- Covers the point on a robot's turning deck where cables come up through the middle and branch to two motors and the arm.
- Datum: turning axis at deck level; x forward, y to the left, in mm.
- Cables leave a 50 mm collar at (0, 0), 36 high, and bend over at about 105.
- The arm's harness, about 30 across, leaves near (-76, -88), 20 above the deck. The motor cables leave near (24, 30), about 95 up.
- The cables are already plugged in when the cover goes on.
- The deck has M5 threads at (18, -97) and (-131, 12).
- Room: a casting stands at x = 40 and a motor's pad at y = 41.8. From 173 above the deck, that motor's end cap overhangs to y = 27.9. A rubber stop, 50 across and 42 high, stands at (-13, -123). The arm sweeps past y = -97 from 15 above the deck.
- Grinding dust and knocks; no other load.
- 1,500 a year.

A light, closed shape with no load, made 1,500 times a year, suits an injection moulding in ABS. Folded sheet would need joined corners to follow this five-sided plan.

The hood is 152 mm high, which leaves room for the cables to bend over. Its 3 mm walls lean 2° so that it leaves the mould, and the top edge is rounded by 12 mm.

Both openings run down to the deck, so the hood goes on over cables that are already plugged in. It can't come straight down, as the motor's end cap overhangs its left wall by 12 mm. Lower it 15 mm to the right of its seat, and ease that to 9 mm before it reaches the rubber stop. At 18 mm above the deck its top is 3 mm below the cap: slide it left there and set it down. The harness arch is 84 mm high. The other cuts away the front left corner to 122 mm, above the motor cables. The sides of the openings lean a little over 3°. The core can reach through and shut against the cavity there, and the mould needs no slides.

Two flat ears, 3 mm thick, take the screws. They are low enough for the arm to pass above.

The model, in build123d:

```python
"""Cable hood."""

import math
from build123d import *

DRAFT = 1.2
CLEAR = {3: 3.4, 4: 4.5, 5: 5.5, 6: 6.6, 8: 9, 10: 11, 12: 13.5, 16: 18}
HOOD_H, HOOD_WALL = 152, 3


def near(y, x=0, z=0):
    """A face that looks toward -y; its points are (x, z)."""
    return Plane((x, y, z), (1, 0, 0), (0, -1, 0))


def front(x, y=0, z=0):
    """A face that looks toward +x; its points are (y, z)."""
    return Plane((x, y, z), (0, 1, 0), (1, 0, 0))


def up(z, x=0, y=0):
    return Plane((x, y, z), (1, 0, 0), (0, 0, 1))


def polar(r, angle, about=(0, 0)):
    return about[0] + r * math.cos(math.radians(angle)), about[1] + r * math.sin(math.radians(angle))


def outline(corners):
    """A face through corners (u, v) or (u, v, radius)."""
    if isinstance(corners, Face):
        return corners
    if sum(a[0] * b[1] - a[1] * b[0] for a, b in zip(corners, corners[1:] + corners[:1])) < 0:
        corners = corners[::-1]
    points, turns = [Vector(*c[:2]) for c in corners], []
    for k, (p, corner) in enumerate(zip(points, corners)):
        a, b = (points[k - 1] - p).normalized(), (points[(k + 1) % len(points)] - p).normalized()
        r, half = corner[2] if len(corner) > 2 else 0, math.radians(a.get_angle(b)) / 2
        turns.append((p + a * r / math.tan(half), p + (a + b).normalized() * (r / math.sin(half) - r), p + b * r / math.tan(half)) if r else (p,))
    edges = []
    for turn, following in zip(turns, turns[1:] + turns[:1]):
        if len(turn) > 1:
            edges.append(Edge.make_three_point_arc(*turn))
        if (following[0] - turn[-1]).length > 1e-6:
            edges.append(Edge.make_line(turn[-1], following[0]))
    return Face(Wire(edges))


def belt(a, ra, b, rb):
    """The face that a belt round two circles encloses."""
    way, open_ = math.degrees(math.atan2(b[1] - a[1], b[0] - a[0])), math.degrees(math.acos((ra - rb) / math.dist(a, b)))
    first, second = [polar(ra, way + t, a) for t in (open_, 180, -open_)], [polar(rb, way + t, b) for t in (-open_, 0, open_)]
    return Face(Wire([Edge.make_three_point_arc(*first), Edge.make_line(first[2], second[0]), Edge.make_three_point_arc(*second), Edge.make_line(second[2], first[0])]))


def prism(plane, shape, height):
    return Solid.extrude(plane * outline(shape), plane.z_dir * height)


def slab(plane, shape, height, edge=0, draft=DRAFT):
    """A drafted prism that rises from a parting plane, its top edge rounded."""
    solid = Solid.extrude_taper(outline(shape), (0, 0, height), draft)
    if edge:
        solid = solid.fillet(edge, solid.faces().sort_by(Axis.Z)[-1].edges())
    return plane * solid


HOOD = [(38, 40, 18), (-122, 40, 18), (-122, -48, 18), (-50, -87, 18), (38, -87, 18)]
HOOD_SCREWS = [(18, -97), (-131, 12)]
HOOD_EDGE, EAR_T = 12, 3


def hood_outside():
    ears = [slab(up(0), belt(p, 8, (0.85 * p[0], 0.85 * p[1]), 11), EAR_T) for p in HOOD_SCREWS]
    return slab(up(0), HOOD, HOOD_H, HOOD_EDGE, 2).fuse(*ears)


def hood_room():
    return slab(up(0), Face(outline(HOOD).outer_wire().offset_2d(-HOOD_WALL)), HOOD_H - HOOD_WALL, HOOD_EDGE - HOOD_WALL, 2)


def hood_ports():
    """Arches for the arm's harness and for the two motors' cables."""
    return [prism(near(-42), [(-113, -1), (-108, 84, 22), (-55, 84, 22), (-50, -1)], 60),
            prism(near(50), [(3, -1), (10, 122, 10), (60, 122), (60, -1)], 32) & prism(front(0), [(19, -1), (26, 123), (60, 123), (60, -1)], 60)]


with BuildPart() as part:
    add(hood_outside())
    add(hood_room(), mode=Mode.SUBTRACT)
    add(hood_ports(), mode=Mode.SUBTRACT)
    with Locations(HOOD_SCREWS):
        Cylinder(CLEAR[5] / 2, 2 * EAR_T, mode=Mode.SUBTRACT)

result = part.part
```
